The charging dock of a mobile robot stands loose on the floor against a wall. We need the frame that carries its charger and its case.

Datum: the case's front face at floor level, y toward the wall. The plastic case is 210 wide and 107 deep, with 8 mm edge radii, but 9 mm on the lower edges at front and back. Its underside is 8 above the floor, with M3 inserts at x = ±90, y = 17 and 72. An opening in it, 140 wide from y = 28 to 94, lets the charger in. The wall is at y = 132, and the vents in the case's back must stay free.

The charger weighs 0.66 kg and stands upright, its back at y = 84, with M4 threads at x = ±25, 53 and 203 high. An earth screw, M4, goes at (40, 38). Rubber feet are 5 high. The robot presses 5 N toward the wall, 132 up. One per dock, 150 a year.

Charger, earth and case all need one stiff metal base, so I fold it from a single laser-cut blank of 3 mm galvanised steel. With 5 mm feet below, its top is the 8 mm on which the case sits.

The floor plate is 194 wide and starts 8 behind the case's front, so it bears on the flat underside and stays off the rounded edges at the sides. At the front its first millimetre lies under the 9 mm rounding, with a gap of at most 0.06 mm, which does no harm. A tongue 90 wide bends up at the back to 228 high and carries the charger. It passes the 140 mm opening.

Two legs, each 21 wide, run under the case to the wall. They move the rear feet back against the robot's push and keep 25 mm free behind the vents. Each leg starts 4 mm beside the tongue, and the slot between them ends at the bend line, so the bend does not pull the leg up.

Holes are 3.4 for the case's screws and 4.5 for charger and earth.

The model, in CadQuery:

```python
"""Dock frame. The origin lies on the floor, on the upright axis of the docked robot; the case's front face is at y = 308."""

import cadquery as cq

DOCK_W = 210
DOCK_FRONT = 308
DOCK_FOOT = 5
DOCK_EDGE = 8
DOCK_FRAME_T, DOCK_FRAME_Y, CHARGER_Z, CHARGER_HOLES = 3, 392, 128, (50, 150)
DOCK_Z = DOCK_FOOT + DOCK_FRAME_T
DOCK_SCREWS = [(x * 90, y) for x in (-1, 1) for y in (325, 380)]
EARTH_STUD = (40, 346)
DOCK_LEG_X, DOCK_LEG_Y = (49, 70), 440  # two legs reach back to the wall: they steady the dock and keep its vents free
CLEARANCE = {3: 3.4, 4: 4.5, 5: 5.5, 6: 6.6, 8: 9}


def grid(w, l, x=0, y=0):
    """The four corners of a hole pattern."""
    return [(x + i * w / 2, y + j * l / 2) for i in (-1, 1) for j in (-1, 1)]


t, side, front = DOCK_FRAME_T, DOCK_W / 2 - DOCK_EDGE, DOCK_FRONT + DOCK_EDGE
back, (inner, outer) = DOCK_FRAME_Y - t, DOCK_LEG_X

# upright sheet, bent at an inside radius of t
upright = (
    cq.Workplane("YZ")
    .polyline([
        (front + 20, DOCK_FOOT),
        (DOCK_FRAME_Y + t, DOCK_FOOT),
        (DOCK_FRAME_Y + t, CHARGER_Z + 100),
        (DOCK_FRAME_Y, CHARGER_Z + 100),
        (DOCK_FRAME_Y, DOCK_Z),
        (front + 20, DOCK_Z),
    ])
    .close()
    .extrude(45, both=True)
    .edges("|X").edges(cq.selectors.NearestToPointSelector((0, DOCK_FRAME_Y, DOCK_Z)))
    .fillet(t)
    .edges("|X").edges(cq.selectors.NearestToPointSelector((0, DOCK_FRAME_Y + t, DOCK_FOOT)))
    .fillet(2 * t)
)

# floor plate with its two legs
half = [(side, front), (side, back), (outer, back), (outer, DOCK_LEG_Y), (inner, DOCK_LEG_Y), (inner, back)]
plate = (
    cq.Workplane("XY", origin=(0, 0, DOCK_FOOT))
    .polyline(half + [(-x, y) for x, y in half[::-1]])
    .close()
    .extrude(t)
    .edges("|Z")
    .filter(lambda e: abs(e.Center().x) > inner + 1 and abs(e.Center().y - back) < 0.01)
    .fillet(4)
    .edges("|Z and (<Y or >Y)")
    .fillet(6)
)

charger_holes = (
    cq.Workplane("XZ", origin=(0, DOCK_FRAME_Y, 0))
    .pushPoints(grid(*CHARGER_HOLES, 0, CHARGER_Z))
    .circle(CLEARANCE[4] / 2)
    .extrude(2 * t, both=True)
)

top = cq.Workplane("XY", origin=(0, 0, DOCK_Z))
frame = (
    upright.union(plate)
    .copyWorkplane(top)
    .pushPoints(DOCK_SCREWS)
    .hole(CLEARANCE[3])
    .copyWorkplane(top)
    .pushPoints([EARTH_STUD])
    .hole(CLEARANCE[4])
    .cut(charger_holes)
)

result = frame
```
